A rehabilitation controller shows its setting as one large seven-segment digit, to be read at 3 m. This part is the digit's middle bar, which spreads the light of a lamp below it.

Datum: the digit's centre, x across.

- Upright bars stand on both sides. Their inner edges are at x = ±11 mm and start 2.5 mm above and below the centre line.
- All bars are 3 mm wide.
- At least 1.5 mm of opaque wall must fit between this bar and any other, with 0.15 mm of play round each.
- A clear window lies directly above; the lamp's board is 7 mm below the window.
- The bar must look evenly lit from end to end.
- It drops into place from above and carries no load.
- 50,000 a year.

Even light from lamps so near needs a diffuser, so the bar is opal polycarbonate, 2 mm thick. That leaves nearly 5 mm below it for the light to spread, which is too little for one lamp. The tips lie 10.5 mm out, and between black walls they would get only about 3 % of the light that reaches the middle; 2 mm of opal cannot even that out. So the board's designer is asked for four lamps in a row under the bar, centred on it and 5.8 mm apart. Each may be at most 1 x 0.5 mm, so that the outer two clear the walls round the pointed ends. The light falls with the fourth power of the angle's cosine. Counting a lamp straight below as 1, the tips get 0.77 + 0.08 + 0.02 = 0.87, and the brightest spots, over the inner lamps, 1 + 2 x 0.17 + 0.02 = 1.36. The tips thus have 64 % of the brightest light. The eye passes over a gradual fall of less than half, and the opal softens it further, so with these four lamps the bar looks evenly lit. Until the board has them, the bar misses that need and must not be made. It is injection moulded and parted at the hidden face, which keeps the mould line out of sight.

The ends decide the shape. A square bar 21 mm long would come within about 1.1 mm of the uprights' corners, too close for the opaque wall. Pointed ends keep the full 21 mm length along the centre line and pull the shoulders back to x = ±8.9 mm. The gap to each upright is then about 2.2 mm, or 1.9 mm of wall after the play. The shape is the same both ways round, so either end may go left. It also fits upside down, which would bring the mould line up under the window, so it must be put in with that line down.

The part in CadQuery (millimetres):

```python
"""Middle segment."""

import cadquery as cq

SEGMENT_L = 22
SEGMENT_W = 3
SEGMENT_T = 2

x, y = SEGMENT_L / 2, SEGMENT_W / 2

guide = (
    cq.Workplane("XY")
    .polyline(
        [
            (x - y - 0.6, -y),
            (x - 0.5, 0),
            (x - y - 0.6, y),
            (-(x - y - 0.6), y),
            (-(x - 0.5), 0),
            (-(x - y - 0.6), -y),
        ]
    )
    .close()
    .extrude(-SEGMENT_T)
)

result = guide
```
